The front end of an oil-filled electric motor has to hold the shaft's free bearing in line with the stator, whose air gap is only 0.8 mm. Measure from the housing's front face. The housing is 150 mm outside and 130.05 mm inside, with six M5 threads on a 140 mm circle; its windings end 33 mm inside. The bearing is 52 mm across and 15 mm wide, with its front face level with the datum, and must be free to shift forwards as the shaft warms. It sees under 200 N sideways at 1,500 rpm. Three 6 mm leads, a 4 mm lead and oil must pass through, 45 mm from the axis. A terminal block, 30 × 76 mm, stands on the front with M4 screws 45 mm either side of the axis. Production is 50 a year.

The air gap decides how this is made. The 130 mm spigot and the 52 mm bearing seat are turned in one grip from 6061-T6 bar, so they share an axis whatever the chuck does.

The flange is 10 mm thick and matches the housing's 150 mm. The spigot reaches 17 mm into the housing, 16 mm short of the windings, and supports the full width of the bearing. The seat's shoulder lies 1 mm ahead of the bearing, which is the room it needs to float; ahead of it a 45 mm hole clears the shaft.

Six 22 mm holes on a 90 mm circle pass leads and oil. They leave 8 mm of metal to the bearing seat and 9 mm to the spigot's outside. The two M4 threads for the terminal block fall midway between neighbouring holes.

The model, in build123d:

```python
"""Motor shield."""

import math
from collections import namedtuple
from build123d import *

BEARING_OD = 52
HOUSING_R = 75
STATOR_D = 130
SHIELD_T, SHIELD_SPIGOT, SHIELD_SCREWS, SHIELD_WAYS, SHIELD_WAY_D = 10, 17, 70, 45, 22
PITCH = {3: 0.5, 4: 0.7, 5: 0.8, 6: 1, 8: 1.25, 10: 1.5, 12: 1.75, 16: 2, 20: 2.5, 22: 2.5}
CLEARANCE = {3: 3.4, 4: 4.5, 5: 5.5, 6: 6.6, 8: 9, 12: 13.5, 22: 24}
DRILL_POINT = 0.3  # length of a 118 degree point, in diameters


def sin(degrees):
    return math.sin(math.radians(degrees))


def cos(degrees):
    return math.cos(math.radians(degrees))


def tan(degrees):
    return math.tan(math.radians(degrees))


def polar(r, angle):
    return r * cos(angle), r * sin(angle)


def ring_of(count, first=0):
    return [first + 360 * k / count for k in range(count)]


def path(points):
    """Lines through points (x, y); a third number rounds that corner."""
    spots = [Vector(*p[:2]) for p in points]
    edges, here = [], spots[0]
    for k in range(1, len(spots)):
        start = end = spots[k]
        if len(points[k]) > 2:
            back, on = (spots[k - 1] - spots[k]).normalized(), (spots[k + 1] - spots[k]).normalized()
            half, radius = back.get_angle(on) / 2, points[k][2]
            start, end = spots[k] + back * (radius / tan(half)), spots[k] + on * (radius / tan(half))
            middle = spots[k] + (back + on).normalized() * (radius / sin(half) - radius)
        if (start - here).length > 1e-4:
            edges.append(Edge.make_line(here, start))
            here = start
        if len(points[k]) > 2:
            edges.append(Edge.make_three_point_arc(here, middle, end))
        here = end
    return edges


def outline(points, plane=Plane.XY):
    """The face inside a closed path, looking along the plane's normal."""
    face = Face(Wire(path([*points, points[0]])))
    return plane * (face if face.normal_at().Z > 0 else -face)


def section(*points):
    """A half section (radius, height) to revolve about z."""
    return outline(points, Plane.XZ)


Hole = namedtuple("Hole", "at along d depth tap thread pitch sink ream", defaults=(0, 0, 0, 0, 0))
DOWN = (0, 0, -1)


def tapped(at, along, size, thread, pitch=0):
    pitch = pitch or PITCH[size]
    return Hole(at, along, round(size - pitch + 0.01, 1), thread + 2 * pitch, size, thread, pitch)


def drill(holes):
    """Cuts the holes from the part that is being built."""
    for hole in holes:
        r, mouth = hole.d / 2, (hole.ream or hole.tap or hole.d) / 2
        points = [(0, 1), (0, -hole.depth - DRILL_POINT * hole.d), (r, -hole.depth)]
        if hole.tap:
            points += [(r, -hole.thread), (mouth, -hole.thread)]
        if hole.ream:
            points += [(mouth, -hole.depth)]
        points += [(mouth, mouth - hole.sink / 2), (hole.sink / 2 + 1, 1)] if hole.sink else [(mouth, 1)]
        add(seat(hole) * Solid.revolve(section(*points), 360, Axis.Z), mode=Mode.SUBTRACT)


def seat(hole, lift=0):
    """Where a screw stands in a hole: z points out of the work."""
    return Location(Plane(hole.at, z_dir=-Vector(hole.along))) * Pos(0, 0, lift)


STARBOARD, PORT = -1, 1
SIDES = (STARBOARD, PORT)
SHIELD_OUTSIDE = [(STATOR_D / 2 - 1, -SHIELD_SPIGOT), (STATOR_D / 2, 1 - SHIELD_SPIGOT), (STATOR_D / 2, 0), (HOUSING_R, 0), (HOUSING_R, SHIELD_T)]
SHIELD_INSIDE = [(BEARING_OD / 2 + 1, -SHIELD_SPIGOT), (BEARING_OD / 2, 1 - SHIELD_SPIGOT), (BEARING_OD / 2, 1), (22.5, 1), (22.5, SHIELD_T)]  # the bearing floats 1 mm
SHIELD_SCREW_HOLES = [Hole((*polar(SHIELD_SCREWS, a), SHIELD_T), DOWN, CLEARANCE[5] - 0.2, SHIELD_T + 1) for a in ring_of(6)]
TERMINAL_HOLES = [tapped((0, side * SHIELD_WAYS, SHIELD_T), DOWN, 4, 13) for side in SIDES]
SHIELD_HOLES = SHIELD_SCREW_HOLES + TERMINAL_HOLES + [Hole((*polar(SHIELD_WAYS, a), SHIELD_T), DOWN, SHIELD_WAY_D, SHIELD_T + SHIELD_SPIGOT + 1) for a in ring_of(6)]

with BuildPart() as shield:
    revolve(section(*SHIELD_OUTSIDE, *SHIELD_INSIDE[::-1]), Axis.Z)
    drill(SHIELD_HOLES)

result = shield.part
```
